This is the inner part of a hydraulic elbow on a subsea arm: it stays fixed to the upper arm, and oil pushing against it turns the housing round it.

- Datum: shaft axis and mid-plane, symmetrical about it.
- Chamber: 52 mm wide, 20 mm radius at the hub, 43 mm at the tip. Its end flanks can be set to suit, and stop the rotor at ±65°.
- Oil at 21 MPa on either side; the joint needs 705 N m. Leakage past the rotor must be small.
- The housing has its own seals for the hub: a rubber strip along its back, and a 35 × 41 mm ring round the shaft against each of its end faces.
- Bushes: 35 mm bore, 33 to 45 mm off the mid-plane, 34 kN each. Sea seals of the same bore lie just outside them.
- The upper arm's two cheeks have hexagonal holes, 30 mm across flats, 62 to 85 mm off the mid-plane.
- Shaft ends are in seawater.
- Two a year.

The torque is there: 21 × (43² − 20²) / 2 × 52 = 791 N m before friction. Hub, vane and shaft are one piece, so no key can work loose.

It is turned from stainless 420 as a disc on a shaft. The disc is then milled down to a hub and one 14 mm vane. At the hub the oil bends a plain vane with about 170 MPa, and 10 mm fillets lower that. Slots round its tip and sides take a rubber seal.

Hardening and grinding suit the journals to seals and bushes; 0.02 mm of nickel guards them from the sea. They are ground to 34.91 mm to allow for it. Beside the hub, 34 kN × 13 mm gives about 106 MPa.

A hexagon at each end locks it to a cheek. If one took all 791 N m, it would see 157 MPa in shear.

The part in build123d (millimetres):

```python
"""Elbow rotor."""

import math
from build123d import *

PLAY = 0.05  # of a running or sliding fit, off the shaft
LEAD_IN = 0.5
PLATED = 0.02  # nickel on the shafts that the sea wets


def polar(r, angle):
    return r * math.cos(math.radians(angle)), r * math.sin(math.radians(angle))


def circle_of(count, pcd, first=0):
    return [polar(pcd / 2, first + 360 * k / count) for k in range(count)]


def both(size):
    return (-size, size) if size else (0,)


DRIVE_HEX = 30
CHEEK_Y = 50
ELBOW_CHEEK_T = 38
ELBOW_VANE = (20, 43, 52, 14, 10, 5, 65)  # 791 N m at 21 MPa, of which its bushes take 48
VANE_SLOT, SIDE_SLOT = (6.6, 4), 3.5  # for the seal in its tip: width, depth; depth of the round-bottomed slots in its sides
ELBOW_BUSH = (35, 42, 12)
WAYS = {"+x": (1, 0, 0), "-x": (-1, 0, 0), "+y": (0, 1, 0), "-y": (0, -1, 0), "+z": (0, 0, 1), "-z": (0, 0, -1)}


def across(axis, level):
    return {"x": Plane.YZ.offset(level), "y": Plane.XZ.offset(-level), "z": Plane.XY.offset(level)}[axis]


def rect(u0, u1, v0, v1, r=0):
    return [(u0, v0, r), (u1, v0, r), (u1, v1, r), (u0, v1, r)]


def rounded_path(corners, closed=True):
    """Lines through the corners (u, v) or (u, v, radius), with an arc at each that has a radius."""
    points, stops = [Vector(*c[:2]) for c in corners], []
    for k, (p, c) in enumerate(zip(points, corners)):
        if len(c) < 3 or not c[2]:
            stops.append([p])
            continue
        a, b = (points[k - 1] - p).normalized(), (points[(k + 1) % len(points)] - p).normalized()
        half = math.acos(a.dot(b)) / 2
        stops.append([p + a * c[2] / math.tan(half), p + (a + b).normalized() * c[2] * (1 / math.sin(half) - 1), p + b * c[2] / math.tan(half)])
    edges = []
    for k, stop in enumerate(stops):
        if len(stop) == 3:
            edges.append(Edge.make_three_point_arc(*stop))
        following = stops[(k + 1) % len(stops)][0]
        if (closed or k + 1 < len(stops)) and (following - stop[-1]).length > 1e-6:
            edges.append(Edge.make_line(stop[-1], following))
    return Wire(edges)


def outline(corners):
    return Face(rounded_path(corners))


def pad(axis, low, high, corners, mode=Mode.ADD):
    with BuildSketch(across(axis, low)) as section:
        add(outline(corners))
    extrude(section.sketch, high - low, dir=WAYS["+" + axis], mode=mode)


def pocket(axis, low, high, corners):
    pad(axis, low, high, corners, Mode.SUBTRACT)


def hexagon(flats, first=0):
    return circle_of(6, flats / math.cos(math.radians(30)), first)


def hex_end(low, high, flats):
    """Six flats milled on a shaft's end."""
    with BuildSketch(across("z", low)) as waste:
        Circle(flats)
        add(outline(hexagon(flats - PLAY)), mode=Mode.SUBTRACT)
    extrude(waste.sketch, high - low, dir=(0, 0, 1), mode=Mode.SUBTRACT)


def turned(profile):
    """Revolves (radius, z) corners about z."""
    with BuildSketch(Plane.XZ) as section:
        add(outline(profile))
    revolve(section.sketch, Axis.Z)


def high_end(r, z, size=LEAD_IN):
    return [(r, z - size), (r - size, z)]


def vane_cut(low, sizes, play=PLAY):
    """Mills a rotor's turned disc down to hub and vane, and slots the vane's tip and sides for its seal."""
    hub, tip, width, thick, root = sizes[:5]
    with BuildSketch() as keep:
        Circle(hub - play)
        Rectangle(tip + 5, thick, align=(Align.MIN, Align.CENTER))
        fillet([v for v in keep.vertices() if 0 < v.X < hub], root)
    with BuildSketch(across("z", low)) as waste:
        Circle(tip + 2)
        add(keep.sketch, mode=Mode.SUBTRACT)
    extrude(waste.sketch, width, mode=Mode.SUBTRACT)
    pocket("z", low, low + width, rect(tip - VANE_SLOT[1], tip, *both(VANE_SLOT[0] / 2)))
    for near, far in ((low - VANE_SLOT[0], low + SIDE_SLOT), (low + width - SIDE_SLOT, low + width + VANE_SLOT[0])):
        pocket("x", hub, tip, rect(*both(VANE_SLOT[0] / 2), near, far, VANE_SLOT[0] / 2))


def vane_disc(sizes, low):
    """Corners of the disc that a vane is milled from, with z rising."""
    return [(sizes[1] - PLAY, low + PLAY), (sizes[1] - PLAY, low + sizes[2] - PLAY)]


ELBOW_JOURNAL, ELBOW_HEX = (ELBOW_BUSH[0] - PLAY) / 2 - PLATED, (CHEEK_Y + 12, CHEEK_Y + ELBOW_CHEEK_T - 3)
ELBOW_HALF = [vane_disc(ELBOW_VANE, -26)[1], (ELBOW_JOURNAL, 26 - PLAY), (ELBOW_JOURNAL, ELBOW_HEX[0] - 1), (17.1, ELBOW_HEX[0]),
              *high_end(17.1, ELBOW_HEX[1], 2), (0, ELBOW_HEX[1])]
ELBOW_ROTOR = [(r, -z) for r, z in ELBOW_HALF[::-1]] + ELBOW_HALF

with BuildPart() as rotor:
    turned(ELBOW_ROTOR)
    vane_cut(-ELBOW_VANE[2] / 2, ELBOW_VANE)
    hex_end(*ELBOW_HEX, DRIVE_HEX)
    hex_end(-ELBOW_HEX[1], -ELBOW_HEX[0], DRIVE_HEX)

result = rotor.part
```
